One pin has two jobs on an outdoor isolator: it ends the shaft's swing both ways, and it holds a friction clamp that keeps the shaft where it is put.

Count from the inner face of the frame's cheek. A welded plate, 10 mm thick with a 12.2 mm hole, holds the pin. A 3.5 mm bronze pad follows, then the shaft's 5 mm sector from 13.5 to 18.5 mm, then a second such pad. Three disc springs, 3.3 mm high as pressed, and an M12 lock nut 14.5 mm high finish the stack. The sector has a curved slot at 34 mm radius from the shaft, 12.2 mm wide at its ends and 13.2 mm between them.

A lineman may pull 500 N on a 330 mm lever against the stop. Rain reaches everything. Quantity: 600 a year.

The pull makes 165 N m, so at 34 mm radius the slot's end hits the pin with 4.9 kN. The sector's middle is 6 mm beyond the plate, which bends the pin with 29 N m. On 12 mm diameter that is about 170 MPa, below the roughly 200 MPa at which 304 begins to yield. A 10 mm pin would see 300 MPa.

So it is a plain 12 mm bar with the clamp's M12 thread cut on one end. The thread covers the last 23 mm and begins 19 mm from the cheek, just past the sector. The slot therefore always strikes smooth metal.

At 42 mm long the pin stands 2 mm out of the lock nut, whose locking ring is then fully engaged. Both ends have 1 mm chamfers.

Stainless steel suits it because pads and nut would scrape off any coating. It is threaded and parted from bright bar, and welded into its plate.

The pin is welded on both sides of its plate. The 170 MPa hold only if the pin is gripped at the plate's face towards the sector, where the pad leaves no room for a bead. Welded on the cheek side alone, the pin has 0.1 mm of air round it in the hole and bends by only about 0.01 mm there, so the weld takes the blow over 15 mm: 73 N m and 430 MPa, twice the yield point. So the plate's designer is asked to countersink the hole on the sector's side, 3 mm deep at 90 degrees, and the pin is welded there too. That bead ends no higher than the plate's face, so that the pad lies flat, and at most 0.5 mm below it, where the pin would see some 190 MPa. Both beads are laid before the plate goes on the cheek, and the one on that side is ground flush.

CAD program (FreeCAD, mm):

```python
"""Isolator stop. Stands in the sector's slot; its M12 end carries the friction clamp."""

import FreeCAD as App
import Part
from FreeCAD import Vector

ISO_STOP_D = 12
ISO_STOP_L = 42


def bar(d, z0, z1, edge=0.5):
    """A round bar, chamfered at both ends."""
    r = d / 2
    profile = Part.makePolygon([
        Vector(0, 0, z0),
        Vector(r - edge, 0, z0),
        Vector(r, 0, z0 + edge),
        Vector(r, 0, z1 - edge),
        Vector(r - edge, 0, z1),
        Vector(0, 0, z1),
        Vector(0, 0, z0),
    ])
    return Part.Face(profile).revolve(Vector(0, 0, 0), Vector(0, 0, 1), 360)


stop = bar(ISO_STOP_D, 0, ISO_STOP_L, 1)  # welded on both sides of its plate, in a countersink towards the sector

result = stop
Part.show(result)
```
